A toy robot's left forearm ends in a fixed claw with a thumb and hooked fingers, which is this part. The forearm's two halves close round it from front and back. The rim of their end face is the datum; round the opening the face bulges toward the claw by up to 0.3 mm. It has a 14.1 x 10.2 mm opening through a floor 2.1 mm thick, and above that floor a round room 26 mm across and 6.4 mm high. The claw must not turn or rattle much, and a child may hang on to it with 90 N. It is white, gets dropped on hard floors, and is needed 100,000 times a year.

The opening is oblong, so a plain 14 x 10 mm neck keeps the claw from turning, and a flange above the floor keeps it in. No screw is needed. The flange is 18 x 15 mm and 1.4 mm thick. With 90 N spread over 48 mm of edge, even at its full 2.5 mm overhang it bends at about 14 MPa, well within ABS.

The fingers are one flat outline drawn front to back, so a simple two-part tool makes them without slides. The fingers are hollowed from behind to 1.7 mm walls, which draft thins to 1.4 mm at the open edge. This avoids sink marks at the tips and leaves the open side where it is least seen. To keep it from looking like a cut-out, the palm, with most of the fingers, stands 2.5 mm higher than the tips of fingers and thumb, two round knuckles rise above it, and the fingers' front edges are chamfered. This raised part is then 4.2 mm thick, so a slight sink mark is possible there. The solid neck is thicker still, 5.7 mm with the wall under it: its sink is hidden in the forearm, but it lengthens the cooling and may loosen the fit a little. The sides of the raised part and of the knuckles lie along the tool's pull and would scuff if they were straight, so they have 1 degree of draft; over the 2.5 mm step that takes only 0.04 mm off each side. The knuckle by the neck stands 0.17 mm inside the edge of the raised part: 0.2 mm nearer the neck, it would overhang the leaning side by 0.03 mm and catch in the tool.

CAD program (CadQuery, mm):

```python
"""Claw. Thumb and hooked fingers, cored from behind; z = 0 is the foot of the neck, 0.35 mm below the rim of the cuff's end face."""

from math import hypot, radians, tan
import cadquery as cq

DRAFT = 1
RIB_DRAFT = 0.6
CLAW = [(-11, 0), (-12, -3.5, 3), (-16.5, -9, 3), (-16, -15.5, 2), (-10, -16, 2), (-8.5, -9, 2), (-4.5, -5.5, 3), (1.5, -10.5, 6), (2, -16.5, 5), (-1.5, -20.3, 4),
        (-8.5, -22.5, 1.6), (-6.5, -27, 1.8), (3.5, -26, 4), (8.5, -20, 8), (12, -11.5, 8), (12, 0)]
CLAW_PALM = [(-20, 2), (-20, -10.5), (-6, -10.5), (-6, -17.5), (1, -17.5), (-4, -23), (-4, -30), (15, -30), (15, 2)]  # the part of it that stands higher
CLAW_W, CLAW_NECK, CLAW_KNUCKLES = 18, (14, 10), [(-3.5, -2.8, 4.4), (6.3, -11.5, 6)]  # the knuckles stay inside the palm's drafted edge


def outline(points, grow=0):
    """A polygon, grown by an amount; a third number gives a corner a radius."""
    wire = cq.Wire.makePolygon([cq.Vector(p[0], p[1], 0) for p in points], close=True)
    for u, v, *own in points:
        if own:
            corner = min(wire.Vertices(), key=lambda c: hypot(c.X - u, c.Y - v))
            wire = wire.fillet2D(own[0], [corner])
    if grow:
        wire = wire.offset2D(grow)[0]
    return cq.Sketch().face(wire)


def prism(sketch, start, end, taper):
    """A sketch in (x, z) drawn from y = start to y = end; it narrows by taper degrees on the way."""
    return cq.Workplane("XZ", origin=(0, start, 0)).placeSketch(sketch).extrude(start - end, taper=taper)


def rib(u0, u1, v0, v1, tip):
    """A rib to both sides of y = 0 with the given rectangle at its tips, thicker toward its root."""
    more = 2 * tip * tan(radians(RIB_DRAFT))
    return (
        cq.Workplane("XZ")
        .center((u0 + u1) / 2, (v0 + v1) / 2)
        .rect(u1 - u0 + more, v1 - v0 + more)
        .extrude(tip, both=True, taper=RIB_DRAFT)
    )


(wide, deep), front, skin = CLAW_NECK, -CLAW_W / 2, 1.7

claw = prism(outline(CLAW), 0, front + 2.5, DRAFT).faces("<Y").edges().chamfer(0.6)
claw = claw.union(prism(outline(CLAW), 0, -front - 1, DRAFT))

palm = prism(outline(CLAW, -0.9), front + 3, front, DRAFT).intersect(prism(outline(CLAW_PALM), front + 3, front, DRAFT))
claw = claw.union(palm)
for x, z, d in CLAW_KNUCKLES:
    claw = claw.union(cq.Workplane("XZ", origin=(x, front + 1, z)).circle((d - 1) / 2).extrude(1.6, taper=DRAFT))

# neck and flange
claw = claw.union(rib(-wide / 2, wide / 2, -1, 3, deep / 2))
claw = claw.union(rib(-wide / 2 - 2, wide / 2 + 2, 2.6, 4, deep / 2 + 2.5))

# the hollow is widest at its open end; corners tighter than the skin are sharp inside
floor = front + 2.5 + skin
inner = [p if len(p) == 3 and p[2] > skin else p[:2] for p in CLAW]
hollow = outline(inner, (-front - floor) * tan(radians(RIB_DRAFT)) - skin)
claw = claw.cut(prism(hollow, -front, floor, RIB_DRAFT))

result = claw
```
